Both ends of an aircraft's foam pod, which is made in two glued halves, need a ring that binds the halves and gives a clear dome or a rear cap a firm seat. The pod's end is a band of 68.5 mm radius, 12 mm long, with a 16 mm wide notch right through its 4.5 mm foam wall on each side; the pod behind it has a 70 mm radius. Dome and cap have a flat flange of 66 mm radius, held by a collar with two opposite ears, 12 mm wide and 1.7 mm thick, that reach 11.3 mm back over the ring and take 2.2 mm tapping screws 6.5 mm behind its front face. A camera ball of 48 mm radius, lowered 9.5 mm from the axis, must come out through the opening. It lives outdoors; 6,000 a year.

At 6,000 a year, one injection mould in ABS pays for a thin ring with screw pads, and the same ring serves both ends.

A 1.3 mm band of 68.7 mm inner radius slides over the foam and ends flush with the pod at 70 mm. Its bore narrows by 0.15 mm along its length, as draft. A 1.3 mm front wall runs in to 59 mm radius: that reaches 7 mm in from the flange's edge, and clears the lowered ball, which reaches 57.5 mm, by 1.5 mm.

A 1.3 mm wall would hardly hold a tapping screw. Two pads, which sink into the foam's notches, thicken it to about 4.5 mm at the 1.8 mm pilot holes. Flats 12.7 mm wide and about 2 mm deep in the outside take the collar's ears, so they do not stand proud. Two side pins in the mould form the holes. The solid pads are about 3.5 times as thick as the band; fed through it, they would sink and could hold voids beside the screws. So the mould has a gate about 2.5 mm across into the inner face of each pad, beside the pilot hole: the band fills through the pads and freezes first, and the pads are packed last. What is left of the gates faces into the pod, where it touches nothing. The two streams of plastic meet at the top and bottom of the ring, over the seam of the foam halves; even at half of ABS's usual 40 MPa, the section of about 30 mm² there holds some 600 N.

CAD program (build123d, mm):

```python
"""End ring. A band over the end of the pod that binds both halves and seats the dome or the cap."""

from build123d import *

POD_R = 70
BAND, BAND_WALL = 12, 1.3
WINDOW_R = 61
EAR_W, EAR_T, EAR_SCREW = 12, 2, 6.5
CUT = Mode.SUBTRACT


def rod(d, start, end):
    way = Vector(end) - Vector(start)
    return Solid.make_cylinder(d / 2, way.length, Plane(start, z_dir=way))


def ear_hole(d, way):
    z = BAND + BAND_WALL - EAR_SCREW
    return rod(d, (way * (POD_R - 8), 0, z), (way * (POD_R + 40), 0, z))


top, flat = BAND + BAND_WALL, POD_R - EAR_T
with BuildPart() as ring:
    with BuildSketch(Plane.XZ):
        Polygon((POD_R - BAND_WALL, 0), (POD_R, 0), (POD_R - 0.15, top), (WINDOW_R - 2, top), (WINDOW_R - 2, BAND), (POD_R - BAND_WALL - 0.15, BAND), align=None)
    revolve(axis=Axis.Z)
    for way in (-1, 1):
        with BuildSketch(Plane.XY.offset(BAND)):  # the pad that the collar's screw bites in; the mould's gate enters its inner face, beside the hole
            with Locations((way * (flat - 1.9), 0)):
                Rectangle(5.4, EAR_W + 3.4)
        extrude(amount=-BAND + 0.5, taper=0.6)
        with BuildSketch(Plane.XY.offset(top)):
            with Locations((way * (flat + 2.9), 0)):
                Rectangle(6, EAR_W + 0.7)
        extrude(amount=-top + 1.5, taper=0.6, mode=CUT)
        add(ear_hole(1.8, way), mode=CUT)

result = ring.part
```
